A crank frame in a force-feedback arm consists of two flat levers that swing together on one axle. At one end a pin joins them, and this part keeps them apart there.

- The levers' inner faces must stand 46.7 mm apart and parallel, since bearings elsewhere in the frame are set by the same distance.
- The pin is 4 mm in diameter and runs through both levers. M3 nuts outside them clamp the stack; allow 1 kN.
- The narrower lever is 8 mm wide at the pin.
- A stop on the neighbouring arm comes within 8 mm of the pin's axis as the frame swings.
- The frame is moved by hand, so mass counts.
- Dry indoor use. 400 are needed a year.

Only length and squareness matter here, so the part is a plain sleeve turned from 303 stainless, 46.7 mm long with square ends.

The bore is 4.1 mm, which slides over the 4 mm pin. The outside is 5.3 mm: it stays within the width of the 8 mm lever and stays far inside the 8 mm radius left by the stop.

That leaves a wall of 0.6 mm and a section of 8.9 mm². The 1 kN clamp gives 113 MPa, and shortens the sleeve by 1,000 × 46.7 / (8.9 × 193,000) = 0.03 mm. Aluminium of the same section would give almost three times as much. The steel sleeve still weighs only about 3 g.

CAD program (build123d, mm):

```python
"""Tie sleeve."""

from collections import namedtuple
from build123d import *

Bearing = namedtuple("Bearing", "bore d w flange lip")
SHOULDER_BEARING = Bearing(6, 13, 5, 15, 1.1)
FLANGE_PLAY = 0.15  # the flange of the narrower lever's axle bearing stands off that lever by twice this: its outer ring is drawn outward to preload the balls, and is bonded so after the inner rings are tight
HINGE_PIN_D = 4
SPACER_L = 4
HUB_Y = (-22, 19)
LEVER_T = 6
LEVER_OUT = HUB_Y[1] + SPACER_L + SHOULDER_BEARING.w
CHEEK_FLANGE = HUB_Y[0] - SPACER_L - SHOULDER_BEARING.w
CHEEK_OUT = CHEEK_FLANGE + 2 * FLANGE_PLAY
SLEEVE_PLAY = 0.1
SLEEVE_WALL = 0.6
SLEEVE_BORE = HINGE_PIN_D + SLEEVE_PLAY
SLEEVE_D = SLEEVE_BORE + 2 * SLEEVE_WALL
TIE_SLEEVE_L = LEVER_OUT - CHEEK_OUT - 2 * LEVER_T
ON_END = (Align.CENTER, Align.CENTER, Align.MIN)
d = SLEEVE_D
hole = SLEEVE_BORE
length = TIE_SLEEVE_L
edge = 0.0

with BuildPart() as piece:
    Cylinder(d / 2, length, align=ON_END)
    if edge:
        chamfer(piece.edges().filter_by(GeomType.CIRCLE), edge)
    Hole(hole / 2)

result = piece.part
```
